A satellite antenna must sit level on a deck that falls 7.5 degrees toward the robot's tail. Make the foot between the two.

Datum: the point where the antenna's upright axis meets the deck's top face. The deck is 2 mm aluminium. Round the datum it has a 30 mm hole for the lead and three holes for 4.2 mm screws from below, on a 56 mm circle, one of them straight to the rear.

The antenna is 106 mm across, with a flat underside 78 mm wide and an M16 x 1.5 stud 13 mm long. Its nut measures 19 mm across flats and has to be tightened from below with a socket before the foot goes on the deck. A 4 mm lead leaves the stud's end.

Expect someone to lift the robot's tail by it: 370 N upward, as the robot weighs 80 kg and about half of that rests on its rear axle. Exposed to all weather; 40 pieces a year.

The foot is a round block with a level top and a sloping underside. That is awkward to clamp for machining but no trouble for a printer, so it is sintered in PA12, sanded and painted.

It is 102 mm across, so the antenna's rim overhangs it by 2 mm and sheds the rain. The top stands 20.5 mm above the deck on the axis, about 14 mm at the front and 27 mm at the rear.

A 38 mm bore from below leaves a 6 mm roof for the stud to clamp. The bore gives room for the socket round the nut, and below the stud for the lead to turn down into the deck's hole.

Outside the bore the block is solid, so the three tapping screws find material all round. Their 3.3 mm pilots are 12 mm deep, square to the deck. Even at the antenna's rim, a 370 N pull puts under 350 N on any of them, and 7 mm of full thread in PA12 holds over 1000 N.

That pull also sets the roof's thickness. The antenna tips about the far edge of its flat underside, so the stud pulls with 370 x 92 / 39 = 870 N. It would bend a 3 mm roof at about 39 MPa; PA12 breaks near 48 and should see no more than 24. At 6 mm the roof sees about 10 MPa, and the stud is still long enough for its nut.

The part in build123d (millimetres):

```python
"""Antenna base, drawn in the robot's coordinates: the datum lies at (0, 385, 381.5), +y points to the rear and +z up."""

import math
from build123d import *

RIDGE_Y = -135
RIDGE_Z = 450
RIDGE_R = 400
NOSE_SLOPE = 17
TAIL_SLOPE = 7.5
ANTENNA_ROOF = 6  # holds the stud when the robot is lifted by its antenna
ANTENNA_D = 106
REAR_ANTENNA_Y = 385
REAR_ANTENNA_Z = 402
ANTENNA_STUD = 16
ANTENNA_BASE_PCD = 56
WALL_PILOT = 3.3
DOWN = (Align.CENTER, Align.CENTER, Align.MAX)
FLIP = Rot(180, 0, 0)


def sin(degrees):
    return math.sin(math.radians(degrees))


def cos(degrees):
    return math.cos(math.radians(degrees))


def tan(degrees):
    return math.tan(math.radians(degrees))


def circle_of(pcd, count, start=0, at=(0, 0)):
    return [(at[0] + pcd / 2 * cos(start + 360 * k / count), at[1] + pcd / 2 * sin(start + 360 * k / count)) for k in range(count)]


def bore(d, depth):
    Cylinder(d / 2, depth, align=DOWN, mode=Mode.SUBTRACT)


RIDGE_TURN = NOSE_SLOPE + TAIL_SLOPE
RIDGE_START = RIDGE_Y - RIDGE_R * tan(RIDGE_TURN / 2) * cos(NOSE_SLOPE)
RIDGE_END = RIDGE_Y + RIDGE_R * tan(RIDGE_TURN / 2) * cos(TAIL_SLOPE)
CREST_Y = RIDGE_START + RIDGE_R * sin(NOSE_SLOPE)


def deck_z(y):
    """Height of the deck: two slopes and the round ridge between them."""
    if y <= RIDGE_START:
        return RIDGE_Z + (y - RIDGE_Y) * tan(NOSE_SLOPE)
    if y >= RIDGE_END:
        return RIDGE_Z - (y - RIDGE_Y) * tan(TAIL_SLOPE)
    return deck_z(RIDGE_START) + math.sqrt(RIDGE_R**2 - (y - CREST_Y) ** 2) - RIDGE_R * cos(NOSE_SLOPE)


def deck_slope(y):
    return math.degrees(math.asin((CREST_Y - min(max(y, RIDGE_START), RIDGE_END)) / RIDGE_R))


def on_deck(x, y, above=0):
    return Pos(x, y, deck_z(y)) * Rot(deck_slope(y), 0, 0) * Pos(0, 0, above)


BASE_SCREWS = circle_of(ANTENNA_BASE_PCD, 3, 90, (0, REAR_ANTENNA_Y))

with BuildPart() as base:
    with Locations((0, REAR_ANTENNA_Y, REAR_ANTENNA_Z)):
        Cylinder(ANTENNA_D / 2 - 2, 40, align=DOWN)
    split(bisect_by=Plane(on_deck(0, REAR_ANTENNA_Y)))
    with Locations((0, REAR_ANTENNA_Y, REAR_ANTENNA_Z)):
        bore(ANTENNA_STUD + 0.5, 30)
    with Locations((0, REAR_ANTENNA_Y, REAR_ANTENNA_Z - ANTENNA_ROOF)):
        bore(38, 30)
    with Locations(*[on_deck(x, y, -1) * FLIP for x, y in BASE_SCREWS]):
        bore(WALL_PILOT, 13)

result = base.part
```
